Job: carry one 31 kg battery, up to 2 kg of switchgear and an 8 kg hood outside a chassis rail. One design must serve both sides of the machine, turned end for end; 120 a year.

Datum: the rail's outer face (y = 0), the tray's underside (z = 0), mid-length (x = 0). The rail covers z = 33 to 153 and stops at x = -283 on one side of the machine, +283 on the other. Beyond that end a cylinder pin is drawn out sideways at z = 55 to 100.

The battery, 330 x 175, stands centred at y = 110; its strap takes M6 screws at x = ±184. Switchgear takes M6 on 100 mm squares centred at x = ±265, y = 110, with one more pair at x = 215 and 315, y = 110. A circuit board needs six press-in M3 standoffs, at x = -320 and -210, y = 30, 115 and 190. The hood's outer panel lies at y = 218 and takes M6 at x = ±236, z = 18. Its inner panel takes M6 at y = 0, x = ±135, z = 256. The hood hangs on these screws alone, with its centre of mass at y = 133.

Allow three times the weight for kerbs. Splashes and dust.

This is a shelf hung from one long edge, so the fold at the rail decides the thickness. At three times the weight the battery and switchgear put 971 N at 110 mm, the hood 235 N at 133 mm, and the tray's own floor and lip, 4.15 kg, 122 N at 127 mm, together 154 Nm, on the 566 mm of wall that remains. In 3 mm sheet that is 181 MPa; in 2 mm, with floor and lip a third lighter, it would be 393, above the yield of S235.

The blank is laser cut and folded into a channel 696 long and 218 wide. The inner wall, 141 high, is welded to the rail and stops 12 mm below its top, which leaves a ledge for the bead. A 43 mm outer lip stiffens the floor, takes the hood screws and stays below the path of the cylinder pin.

The wall is cut away at both ends, though the pin needs only one, so that the same tray fits either side. Two 40 mm ears carry the upper hood screw. Clinch nuts give thin sheet proper M6 threads; their holes are drilled.

The model, in CadQuery:

```python
"""Battery tray."""

import cadquery as cq

CLINCH_HOLE = 8.7
FRAME_TOP = 210
HOOD_LOW = 57
POD_W = 218
POD_SCREW_X = 236
POD_SCREW_Z = 75
POD_STAY_X, POD_STAY_Z, POD_STAY_W = 135, 313, 40  # the screw in the inner side, and the ear of the tray that takes it
TRAY_T, TRAY_HALF, TRAY_MID = 3, 348, 110
STRAP_X = 184
GEAR_X, GEAR_PITCH = 265, 100  # square of holes for the switchgear at each end of a tray
VALVE_BOARD_HOLES = [(x, y) for x in (-55, 55) for y in (-80, 5, 80)]
STANDOFF_D = 4.2
BOTH = (1, -1)


def holes(d, *points):
    """Tools for holes through the floor of the tray."""
    return cq.Workplane("XY").pushPoints(points).circle(d / 2).extrude(TRAY_T)


back_top = FRAME_TOP - 12 - HOOD_LOW
front_top = 100 - HOOD_LOW
bend = 2 * TRAY_T  # outside radius of the folds; the inside radius is TRAY_T

# the folded sheet
tray = (
    cq.Workplane("YZ")
    .moveTo(0, back_top)
    .lineTo(0, bend)
    .tangentArcPoint((bend, 0), relative=False)
    .lineTo(POD_W - bend, 0)
    .tangentArcPoint((POD_W, bend), relative=False)
    .lineTo(POD_W, front_top)
    .lineTo(POD_W - TRAY_T, front_top)
    .lineTo(POD_W - TRAY_T, bend)
    .tangentArcPoint((POD_W - bend, TRAY_T), relative=False)
    .lineTo(bend, TRAY_T)
    .tangentArcPoint((TRAY_T, bend), relative=False)
    .lineTo(TRAY_T, back_top)
    .close()
    .extrude(TRAY_HALF, both=True)
)

ears = (
    cq.Workplane("XZ")
    .pushPoints([(s * POD_STAY_X, (POD_STAY_Z + FRAME_TOP) / 2 - HOOD_LOW - 4) for s in BOTH])
    .rect(POD_STAY_W, POD_STAY_Z - FRAME_TOP + 40)
    .extrude(-TRAY_T)
    .edges("|Y").fillet(4)
)
stay_holes = (
    cq.Workplane("XZ")
    .pushPoints([(s * POD_STAY_X, POD_STAY_Z - HOOD_LOW) for s in BOTH])
    .circle(CLINCH_HOLE / 2)
    .extrude(-TRAY_T)
)
tray = tray.union(ears).cut(stay_holes)

# the lift cylinder's pin passes here
pin_gaps = (
    cq.Workplane("XY")
    .pushPoints([(s * (TRAY_HALF - 25), TRAY_T) for s in BOTH])
    .rect(80, 2 * TRAY_T + 4)
    .extrude(FRAME_TOP)
)
tray = tray.cut(pin_gaps)

for s in BOTH:
    gear_holes = [(s * GEAR_X + i * GEAR_PITCH / 2, TRAY_MID + j * GEAR_PITCH / 2) for i in BOTH for j in BOTH]
    tray = tray.cut(holes(CLINCH_HOLE, (s * STRAP_X, TRAY_MID), *gear_holes))

pod_holes = (
    cq.Workplane("XZ", origin=(0, POD_W, 0))
    .pushPoints([(s * POD_SCREW_X, POD_SCREW_Z - HOOD_LOW) for s in BOTH])
    .circle(CLINCH_HOLE / 2)
    .extrude(TRAY_T)
)
tray = (
    tray.cut(pod_holes)
    .cut(holes(CLINCH_HOLE, *[(GEAR_X + s * GEAR_PITCH / 2, TRAY_MID) for s in BOTH]))
    .cut(holes(STANDOFF_D, *[(-GEAR_X + x, TRAY_MID + y) for x, y in VALVE_BOARD_HOLES]))
)

result = tray
```
